A drone's main board carries its motion sensor and must float, shielded from rotors that shake the frame at 270 to 350 Hz. At each of four points, 120,000 a year in all, a frame post 3.1 mm high, which tapers from 3.2 mm in diameter at its foot to 3.04 mm at its top, passes through a 4.2 mm hole in the board, which is 0.8 mm thick and whose underside must stay 1.2 mm above the post's foot. A screw with a 4.5 mm washer head closes onto the post's top, and the mount goes into the board before the board goes onto the frame.

The board should touch neither post nor screw, so one soft ring lines the hole and covers both faces. Silicone stays soft in cold and heat, and stretches enough to be buttoned through the hole by hand.

The bore is 3.2 mm and the waist 4.2 mm, which puts 0.5 mm of rubber between post and board. Flanges of 5.4 mm hold the board from both sides. The upper one is 1.25 mm thick. The lower one is 1.35 mm thick and sets the board's height.

The whole ring is 3.4 mm high on a 3.1 mm post. The screw therefore seats hard on the post and always squeezes the rubber by the same 0.3 mm, however firmly it is driven. That squeeze also thins the lower flange, by about 0.3 x 1.35 / 2.6 = 0.16 mm, to the 1.2 mm that the board needs under it. A flange made 1.2 mm thick would lose 0.14 mm and leave the board only 1.06 mm above the post's foot. Both flange rims are bevelled. The ring is injected into a mould, and the lower flange strips out by stretching.

The board is shielded only if the silicone is very soft. In common silicone of about 1 MPa, the four lower flanges alone, each with 9 mm² under the board and squeezed to 1.2 mm, would make a spring of 30 N/mm. A board of about 5 g with its parts would resonate on that near 390 Hz, while shielding from 270 Hz upward needs less than 190 Hz. The silicone therefore has at most 0.1 MPa, about 20 Shore 00, and comes as a liquid. With both flanges counted, squeezed to 1.2 and 1.1 mm, the four rings then make 6.3 N/mm, which gives about 180 Hz. That is close under the limit, and how well the ring isolates has to be measured.

The model, in CadQuery:

```python
"""Grommet. Taller than its post: the screw seats on the post and squeezes both flanges.
Silicone of about 20 Shore 00, at most 0.1 MPa: a harder one would not shield the board.
z = 0 is the board's underside; the post's foot is at z = -1.2, and the lower flange is squeezed to reach it."""

import cadquery as cq

DECK_Z = 26.5
DECK_TOP = DECK_Z + 1.1
BOARD_T = 0.8
BOARD_Z = 28.8
MOUNT_POST_D, MOUNT_TOP, MOUNT_HOLE_D, GROMMET_D, GROMMET_SQUEEZE = 3.2, 30.7, 4.2, 5.4, 0.3
LOWER_SQUEEZE = 0.15  # the lower flange's share of the squeeze


def turned(*points):
    """A solid of revolution about z through (radius, z) points."""
    return cq.Workplane("XZ").polyline(points).close().revolve(360, (0, 0, 0), (0, 1, 0))


z0, z1, bore, waist, flange = DECK_TOP - BOARD_Z - LOWER_SQUEEZE, MOUNT_TOP - BOARD_Z + GROMMET_SQUEEZE - LOWER_SQUEEZE, MOUNT_POST_D / 2, MOUNT_HOLE_D / 2, GROMMET_D / 2
grommet = turned((bore, z0), (flange - 0.3, z0), (flange, z0 + 0.3), (flange, 0), (waist, 0), (waist, BOARD_T), (flange, BOARD_T), (flange - 0.4, z1), (bore, z1))

result = grommet
```
